Toothed belts in a robot arm tend to wander sideways, and this ring keeps them on their 24-tooth pulleys. One ring goes on each end of a pulley, on a round seat 19.54 mm in diameter and 1.5 mm long, against the end of the teeth. The tooth tips measure 22.16 mm, and the belt's back stands 1.3 mm above them. The belt has 1 mm of side play to each ring. On one pulley the next wheel begins where the seat ends. The rings turn both ways with the pulley and feel only light side rubbing. Each arm has two such pulleys, which makes 2,000 rings a year.

The ring must stay on without screws and must not scuff the belt. It is turned from 6061-T6 bar and parted off. A 19.5 mm bore gives 0.04 mm of press on the seat, enough for light side loads.

Its outside is 27 mm, so the rim stands 2.4 mm above the tooth tips and 1.1 mm above the belt's back; the belt cannot climb over it. On the belt's side the face slopes away by 0.5 mm from the tips outward, so a wandering belt meets a slope and not a sharp edge. At 1.5 mm the ring is as thick as its seat is long, and leaves the next wheel free to bear on the pulley's end.

CAD program (build123d, mm):

```python
"""Small flange."""

import math
from collections import namedtuple
from build123d import *

Pulley = namedtuple("Pulley", "teeth bottom top")
BELT_PITCH = 3
PITCH_LINE = 0.38
J4_MOTOR_PULLEY = Pulley(24, 240, 251)
FLANGE_T = 1.5
FLANGE_RIM = 2.5
FLANGE_BORE = {24: 19.5, 36: 27}


def turned(*profile):
    """Revolves an outline of (diameter, z) about the z axis."""
    with BuildSketch(Plane.XZ) as section:
        Polygon(*[(d / 2, z) for d, z in profile], align=None)
    revolve(section.sketch, Axis.Z)


def tip_d(pulley):
    return round(pulley.teeth * BELT_PITCH / math.pi - 2 * PITCH_LINE, 2)


def flange_profile(pulley):
    """Outside of a pulley's flange, from the face toward the belt on."""
    return [(tip_d(pulley), 0), (round(tip_d(pulley) + 2 * FLANGE_RIM), 0.5), (round(tip_d(pulley) + 2 * FLANGE_RIM), FLANGE_T)]


pulley = J4_MOTOR_PULLEY

with BuildPart() as flange:
    turned((FLANGE_BORE[pulley.teeth], 0), *flange_profile(pulley), (FLANGE_BORE[pulley.teeth], FLANGE_T))

result = flange.part
```
